Two links, one on each side, swing a robot's fold-down door from a crank behind the cargo room. Open, the door becomes a tray, and the links must also hold it there.

Start at the door's pin, an M4 stud whose 6 mm shoulder turns in the door. The crank's pin, 8 mm in diameter, is 486 mm away. A block on the wall catches the link when the door is open: its face toward the crank is then 274 mm from the door's pin, and it spans 23 to 39 mm above the line of the pins. In mid-swing that line rises until it is 12 mm below the block.

Door and wall leave 7 mm for the link and the 1.5 mm head of the crank's pin. A parcel on the tray pulls each link with 380 N against the block. A jammed door can push it with 665 N. Rain gets in; 100 a year.

The gap is narrow and the link is long, so buckling sets the thickness. A strip of 304 stainless, 4 x 20 mm and 486 mm between pins, buckles sideways at π² x 193,000 x 107/486² = 860 N, above the 665 N of a jammed door. At 3 mm it would fail at about 360 N. With the head, 4 mm still fits in the 7 mm gap.

It is cut by laser. One eye is reamed to 8 mm for the crank's pin; the other is tapped M4, so the stud is fixed in the link and turns in the door.

The 20 mm width passes under the block with 2 mm to spare. A lug grows from the upper edge, its flat face 274 mm from the door's pin and its tip 36 mm above the line, its corner rounded to 2 mm, so it meets the block over 11 mm. Its back slopes down at 45°, which makes the root 38 mm long. The 380 N bends that root with about 7 MPa.

The model, in build123d:

```python
"""Door link. The door's pin is at the origin, y runs to the crank's pin, and -x is up."""

import math
from build123d import *

HINGE = (-472, 167)  # the door's hinge, along and up from the axis on which the robot's box tilts
STAY_AT = 274
STAY_H = 36
SHAFT_Y = 14  # the crank's shaft, along from the same axis
LINK_T = 4
LINK_W = 20
X, Y, Z = Vector(1, 0, 0), Vector(0, 1, 0), Vector(0, 0, 1)
UNDER = (Align.CENTER, Align.CENTER, Align.MAX)
CUT = Mode.SUBTRACT
LINK_L = SHAFT_Y - HINGE[0]


def at(point, way, across=None):
    """A place whose z points along way."""
    return Plane(origin=point, x_dir=across or (Y if abs(way.X) > 0.9 else X), z_dir=way).location


def holes(mouths, out, d, depth):
    """Holes into a face that looks along out."""
    with Locations(*(at(mouth, out) for mouth in mouths)):
        Cylinder(d / 2, depth, align=UNDER, mode=CUT)


def outline(points, radius=0):
    area = sum(a[0] * b[1] - a[1] * b[0] for a, b in zip(points, [*points[1:], points[0]]))
    with BuildSketch() as sketch:
        Polygon(*(points if area > 0 else points[::-1]), align=None)
        if radius:
            fillet(sketch.vertices(), radius)
    return sketch.sketch


def wrap(r0, r1, span):
    """The outline round two circles, the second at span along y."""
    s = (r0 - r1) / span
    c = math.sqrt(1 - s * s)
    with BuildSketch() as sketch:
        with BuildLine():
            ThreePointArc((-r0 * c, r0 * s), (0, -r0), (r0 * c, r0 * s))
            Line((r0 * c, r0 * s), (r1 * c, span + r1 * s))
            ThreePointArc((r1 * c, span + r1 * s), (0, span + r1), (-r1 * c, span + r1 * s))
            Line((-r1 * c, span + r1 * s), (-r0 * c, r0 * s))
        make_face()
    return sketch.sketch


with BuildPart() as link:
    with BuildSketch() as blank:
        add(wrap(LINK_W / 2, LINK_W / 2, LINK_L))
        add(outline([(0, STAY_AT), (-STAY_H, STAY_AT), (-STAY_H, STAY_AT + 12), (0, STAY_AT + 12 + STAY_H)]))
        fillet(blank.vertices().filter_by_position(Axis.Y, STAY_AT - 1, LINK_L - 1), 2)
    extrude(amount=LINK_T)
    holes([(0, 0, LINK_T)], Z, 4, LINK_T)
    holes([(0, LINK_L, LINK_T)], Z, 8, LINK_T)

result = link.part
```
